- Carries the front idler of a rubber track and slides fore and aft to keep the belt tight. Datum: the idler's axis.
- The axle runs in a steel tube 28 mm outside, between two wheels whose inner faces are 76 mm apart.
- Two rows of belt lugs run between the wheels, leaving 44 mm between the rows.
- Two 20 mm guide rods point backward, one level with the axis and one 72 mm below. They start at a plane 40 mm behind the axis; from there a further 20 mm of each, ground to s6, reaches forward for a press fit in an H7 seat.
- A spring 30 mm across pushes forward on the same plane, 36 mm below the axis, with 430 N. An M12 pin passes through its middle, and a nut on it ends the forward travel.
- Travel is 10 mm each way. At the rear end the yoke seats on the rods' guide tubes.
- Blows from ahead of 10 kN; mud and water.
- 120 a year.

One block has to join the axle tube, rods and spring between the lug rows. I mill it from S355 flat bar, which also welds well to the tube.

It is 30 mm wide, so 7 mm stay free to each row of lugs. The upright part is 24 mm thick and 110 mm high. It holds the rods in 20 mm H7 seats, 20 mm deep with a small lead-in for pressing. A 13 mm hole between them passes the M12 pin, and the flat round it takes spring and nut.

A rounded head of radius 19 reaches forward to the axle tube, in a 28.2 mm bore. The upper rod lies level with the axis, so a blow runs straight into its guide tube. The 10 kN presses the bore with only 10,000 / (28 × 30) = 12 MPa.

The rod seats are bored after the tube is welded in, so that they stay parallel. They are blind, and without a way out a rod going in would trap air and oil under its end. So each seat has a 3 mm vent hole from the block's side, 19 mm from the rear face: it reaches 0.5 mm past the seat's floor and stays open until the rod is home. The vents are drilled first, so that boring the seats takes off their burrs. After pressing, a drop of sealant in each keeps water out.

The model, in CadQuery:

```python
"""Idler yoke, drawn on its side: the origin is on the idler's axis, x points ahead, y up and z along the axle. Holds the idler's axle between its two wheels. A blow of 10 kN seats it on the guide tubes and bends the axle with 120 MPa."""

import cadquery as cq

CLEAR = {3: 3.4, 4: 4.5, 5: 5.5, 6: 6.6, 8: 9, 10: 11, 12: 13}
PILOT = 0.2
SPACER_D = 28
YOKE_X, YOKE_T, YOKE_R, GUIDE_PITCH = (-40, -16), 30, 19, 72
ROD_D = 20
ROD_SEAT = 20
VENT_D, VENT_AT = 3, 19  # lets air and oil out from under a rod; its place is from the rear face

GUIDE_RODS = [(GUIDE_PITCH / 2, 0), (-GUIDE_PITCH / 2, 0)]

(rear, front), foot = YOKE_X, -GUIDE_PITCH - YOKE_R
back = cq.Workplane(cq.Plane(origin=(rear, -GUIDE_PITCH / 2, 0), xDir=(0, 1, 0), normal=(-1, 0, 0)))

yoke = (
    cq.Workplane("XY", origin=(0, 0, -YOKE_T / 2))
    .moveTo(rear, foot)
    .lineTo(front, foot)
    .lineTo(front, -YOKE_R)
    .lineTo(0, -YOKE_R)
    .threePointArc((YOKE_R, 0), (0, YOKE_R))
    .lineTo(rear, YOKE_R)
    .close()
    .moveTo(0, 0)
    .circle((SPACER_D + PILOT) / 2)
    .extrude(YOKE_T)
    .edges("|Z")
    .filter(lambda e: e.Center().x < -1)
    .fillet(6.5)
)
yoke = (
    yoke.copyWorkplane(back)
    .pushPoints(GUIDE_RODS)
    .hole(ROD_D, ROD_SEAT)
    .faces("<X")
    .edges("%CIRCLE")
    .chamfer(0.5)
)
yoke = yoke.copyWorkplane(back).pushPoints([(0, 0)]).hole(CLEAR[12])

# from the side into each seat's floor
vents = (
    cq.Workplane("XY", origin=(0, 0, ROD_D / 2 - 1))
    .pushPoints([(rear + VENT_AT, up - GUIDE_PITCH / 2) for up, _ in GUIDE_RODS])
    .circle(VENT_D / 2)
    .extrude(YOKE_T / 2 - (ROD_D / 2 - 1))
)

result = yoke.cut(vents)
```
